A delivery robot stands at the rear on two swivel casters, and this part holds both above its bottom plate. Measured from the plate's top and the middle of the part, the casters' top plates (50 mm square, four M5 on a 36 mm square, and in the middle a hollow 13 mm across and 5 mm deep, with room for a screw's head) lie 48 mm up, with their swivel axes 137 mm to each side. The bottom plate has openings of 114 mm round those axes, and 5.5 mm holes at 52 mm to each side, 17 mm fore and aft. On each swivel axis an aluminium post, 14 mm across with an M6 thread, stands on this part and reaches the plate above. Each caster can push up with 400 N in a shock. The battery's holder begins 42 mm ahead of the middle. The floor may be wet; 2,000 are needed a year.

One strip can reach both casters: a flat middle on the plate, two uprights and two raised seats. I cut it from 3 mm S235 by laser and bend it four times, which needs no tool of its own; zinc keeps off rust.

The strip is 58 mm wide, so each 50 mm caster plate is fully backed. The uprights' outer faces stand at 77.5 mm, just inside the openings' edge at 80.

The seats alone wouldn't do. With 400 N at 137 mm, the bending at the upright is 400 × 59.5 = 24 N·m, and 58 × 3² / 6 = 87 mm³ would see 273 MPa, above the steel's 235. So a 6.6 mm hole on each swivel axis takes the post's screw, and the load goes straight up.

Sheet of 3 mm gives an M5 screw few threads. The twelve other holes are 8.4 mm, for threaded rivet bushes.

The part in CadQuery (millimetres):

```python
"""Caster bridge. The raised seats of the rear casters.

About the middle of the part, with z from the floor: the bottom plate's top is at z = 32.
"""

import cadquery as cq

SIDES = (1, -1)  # the robot's left and right


def four(x, y, at=(0, 0)):
    return [(at[0] + i * x, at[1] + j * y) for j in (-1, 1) for i in SIDES]


CLEAR = {3: 3.4, 4: 4.5, 5: 5.5, 6: 6.6, 10: 10.5}  # clearance holes
RIVET_BUSH = {4: (7, 9.5, 3.8), 5: (8.4, 11, 4.4)}
BOTTOM_Z = 27
BOTTOM_T = 5
BOTTOM_TOP = BOTTOM_Z + BOTTOM_T
CASTER_X = 137
CASTER_H = 80
CASTER_PITCH = 36
BRIDGE_T, BRIDGE_W, BRIDGE_X, BRIDGE_END, BRIDGE_SCREWS = 3, 58, 76, 168, four(52, 17)
POST_Z = CASTER_H + BRIDGE_T

CASTER_HOLES = [p for side in SIDES for p in four(CASTER_PITCH / 2, CASTER_PITCH / 2, at=(side * CASTER_X, 0))]
BRIDGE_HALF = [
    (BRIDGE_X - BRIDGE_T / 2, BOTTOM_TOP + BRIDGE_T),
    (BRIDGE_X - BRIDGE_T / 2, POST_Z),
    (BRIDGE_END, POST_Z),
    (BRIDGE_END, CASTER_H),
    (BRIDGE_X + BRIDGE_T / 2, CASTER_H),
    (BRIDGE_X + BRIDGE_T / 2, BOTTOM_TOP),
]


def at_bend(edge):
    return abs(edge.Center().x) < BRIDGE_X + BRIDGE_T


def inside_bend(edge):
    return at_bend(edge) and BOTTOM_TOP + 1 < edge.Center().z < POST_Z - 1


def outside_bend(edge):
    return at_bend(edge) and not inside_bend(edge)


bridge = (
    cq.Workplane("XZ")
    .polyline(BRIDGE_HALF + [(-x, z) for x, z in reversed(BRIDGE_HALF)])
    .close()
    .extrude(BRIDGE_W / 2, both=True)
)

# Sheet bent at an inside radius equal to its thickness
bridge = bridge.edges("|Y").filter(inside_bend).fillet(BRIDGE_T)
bridge = bridge.edges("|Y").filter(outside_bend).fillet(2 * BRIDGE_T)

# Upright holes
bridge = (
    bridge.faces(">Z")
    .workplane(origin=(0, 0, POST_Z))
    .pushPoints(BRIDGE_SCREWS + CASTER_HOLES)
    .hole(RIVET_BUSH[5][0])
    .faces(">Z")
    .workplane(origin=(0, 0, POST_Z))
    .pushPoints([(side * CASTER_X, 0) for side in SIDES])
    .hole(CLEAR[6])
)

result = bridge
```
